The temperature probe of a vacuum oven enters through the chamber's rear wall, and this part is its seat. One per oven, 1,200 a year.

The wall is 3 mm stainless 304 and has a Ø20.2 hole. The joint to the wall must be tight at the wall's inner face, and nothing but the probe should stand into the chamber, because trays pass close below.

The probe is bought: a sheath of Ø6 × 100, measured from its sealing shoulder, with a G1/4 thread 12 long. It seals on a copper ring 14 × 18 × 1.5. Its tip should reach at least 70 mm beyond the wall's inner face, to sense the chamber and not the wall.

Expect 250 °C, full vacuum and solvent vapours. Technicians change the probe from behind.

A 3 mm wall can't hold a G1/4 thread, so the probe gets a thick seat that is welded in. I turn it from 304 bar, the wall's own steel, and passivate it.

Its inner end is flush with the wall. A 1 mm chamfer there leaves a groove for the tight seam, and a Ø24 collar against the wall's outside holds the depth while it is welded.

The seat ends 20 mm from the wall's inner face. With the copper ring the probe then reaches 100 − 20 − 1.5 = 78.5 mm into the chamber. The thread is 13 mm deep; the probe uses 10.5 mm of it, so the ring is squeezed before the thread ends. The end face is Ø19 inside its chamfer and carries the 18 mm ring fully.

A Ø6.5 bore runs right through and gives the sheath 0.25 mm all round.

The part in OpenSCAD (millimetres):

```openscad
// Probe boss. Seat of the Pt100

$fn = 96;

WALL = 3;
STUB_D = 20;
STUB_COLLAR = 24;
PORT_DEPTHS = [13, 15.5];
PROBE_BOSS_L = 20;
PROBE_BORE = 6.5;
G14 = 13.157;
TAP_DRILL = 11.8;
DRILL_POINT = 140;
eps = 0.01;

// What a drill takes out below z = 0, with its point.
module drilled_hole(d, depth) {
    rotate_extrude()
        polygon([
            [0, -depth - d / 2 / tan(DRILL_POINT / 2)],
            [d / 2, -depth],
            [d / 2, eps],
            [0, eps]
        ]);
}

module tapped_hole(d, drill, depths) {
    drilled_hole(drill, depths[1]);
    translate([0, 0, -depths[0]])
        cylinder(d = d, h = depths[0] + eps);
}

// Boss that is welded into the rear wall up to its collar, with a G1/4 thread and a face for a copper ring.
module make_port(start, end) {
    r = STUB_D / 2;
    collar = STUB_COLLAR / 2;
    difference() {
        rotate_extrude()
            polygon([
                [0, start],
                [r - 1, start],
                [r, start + 1],
                [r, WALL],
                [collar, WALL],
                [collar, WALL + 3],
                [r, WALL + 5],
                [r, end - 0.5],
                [r - 0.5, end],
                [0, end]
            ]);
        translate([0, 0, end])
            tapped_hole(G14, TAP_DRILL, PORT_DEPTHS);
    }
}

difference() {
    make_port(0, PROBE_BOSS_L);
    translate([0, 0, -eps])
        cylinder(d = PROBE_BORE, h = PROBE_BOSS_L + 2 * eps);
}
```
